A balancing cylinder with two gas bottles swings between two brackets of a robot's column. It needs a cover against dust and knocks, which also keeps the oil from spraying about if the relief valve opens. It carries no other load.

Datum: the swing axis, with z along the cylinder.
- The widest contents, the corners of a steel yoke, lie 146 mm from the cylinder's centre line.
- The brackets' inner faces are 162 mm from it on both sides.
- A pivot pin of Ø50 enters from each side at z 0.
- A disc, 3 mm thick, will be welded in at z 372 to 375 and screwed to the cylinder head.
- A removable cap closes the other end at z -187 to -184.

Both discs will be cut to suit your inside diameter. 300 a year.

The contents need a radius of 146 mm and the brackets leave 162. A round tube of Ø300 in 1.5 mm sheet fits between: 2.5 mm free inside, 12 mm to each bracket.

At this volume I cut a flat blank of DC01 by laser, roll it and weld one seam along the underside. The holes for the pivot pins are cut in the flat. They are Ø54, so the cover never touches the pins.

The tube runs from z -192 to 378. It stands 3 mm beyond the welded disc, which gives the weld a corner to lie in, and 5 mm beyond the cap, whose edge is then shielded. The finished piece is too large and limp for tumbling, so its edges are brushed by hand before painting.

The model, in CadQuery:

```python
"""Shroud."""

import cadquery as cq

TRUNNION_D = 50
SHROUD_D, SHROUD_T, SHROUD_BACK, SHROUD_FRONT, SHROUD_HOLE = 300, 1.5, -192, 378, TRUNNION_D + 4

trunnion_holes = cq.Workplane("YZ").circle(SHROUD_HOLE / 2).extrude(SHROUD_D, both=True)

shroud = (
    cq.Workplane("XY")
    .workplane(offset=SHROUD_BACK)
    .circle(SHROUD_D / 2)
    .circle(SHROUD_D / 2 - SHROUD_T)
    .extrude(SHROUD_FRONT - SHROUD_BACK)
    .cut(trunnion_holes)
)

result = shroud
```
